A gripper's two jaws slide 8 mm on a pair of these, which stand across the fork of an aluminium frame between cheeks 52 mm apart and 4 mm thick. The jaws run on each rod in 8 mm bores and slots, for up to 40 million greased cycles, and load either end of it sideways with up to about 450 N. Countersunk M5 x 12 screws through the cheeks, at 5.5 N m, reach 8 mm into its ends and are all that locates it; with two in each gripper, 1,200 are needed a year.

Long sliding life asks for a hard, ground surface, so I start from induction hardened shafting and grind it to 7.96 mm. That leaves 0.04 mm of play in the jaws.

The length matters as much. At 51.98 mm the rod slips between the cheeks, and the screws then draw each cheek tight on its end. The screws' cones centre the rod. At 5.5 N m each clamps with an estimated 4.4 kN, and a friction of 0.15 holds 660 N against the 450 N load, so the screws aren't left to carry it in shear.

Each end is tapped M5, 10 mm deep, in a hole drilled 13 mm deep, so the screw never bottoms. The ends are alike and have 0.3 mm breaks, which help the rod into the jaws' bores.

The part in OpenSCAD (millimetres):

```openscad
// Guide rod.

$fn = 96;

WIDTH = 60;
BREAK = 0.3;
THREAD_LEAD = 0.1;
RUN = 0.04;  // running fits, taken off the shaft
M5 = [5, 0.8, 4.2];  // major diameter, pitch, core diameter
DRILL_POINT = 140;
UNDER_TAP = 3;  // a blind hole goes on so far under its thread
CHEEK_T = 4;
FORK_W = WIDTH - 2 * CHEEK_T;
GUIDE_BORE = 8;
GUIDE_D = GUIDE_BORE - RUN;
GUIDE_L = FORK_W - 0.02;  // ground to the fork's width: each screw centres its rod by its cone and clamps the cheek on the rod's end
GUIDE_THREAD = 10;
eps = 0.01;

function point_length(d) = d / 2 / tan(DRILL_POINT / 2);

// A blind tapped hole, down from the origin, with a 45 degree lead at its mouth;
// it goes on to the depth drilled and ends in the drill's point.
module tapped(thread, depth, drilled, lead = BREAK) {
    major = thread[0];
    core = thread[2];
    rotate_extrude()
        polygon([
            [0, eps],
            [0, -drilled - point_length(core)],
            [core / 2, -drilled],
            [core / 2, -depth],
            [major / 2, -depth],
            [major / 2, -lead],
            [major / 2 + lead + eps, eps]
        ]);
}

// A cylinder up from the origin, with both ends chamfered.
module shaft(d, length, chamfer) {
    rotate_extrude()
        polygon([
            [0, 0],
            [d / 2 - chamfer, 0],
            [d / 2, chamfer],
            [d / 2, length - chamfer],
            [d / 2 - chamfer, length],
            [0, length]
        ]);
}

module rod() {
    difference() {
        shaft(GUIDE_D, GUIDE_L, BREAK);
        mirror([0, 0, 1])
            tapped(M5, GUIDE_THREAD, GUIDE_THREAD + UNDER_TAP, lead = THREAD_LEAD);
        translate([0, 0, GUIDE_L])
            tapped(M5, GUIDE_THREAD, GUIDE_THREAD + UNDER_TAP, lead = THREAD_LEAD);
    }
}

rod();
```
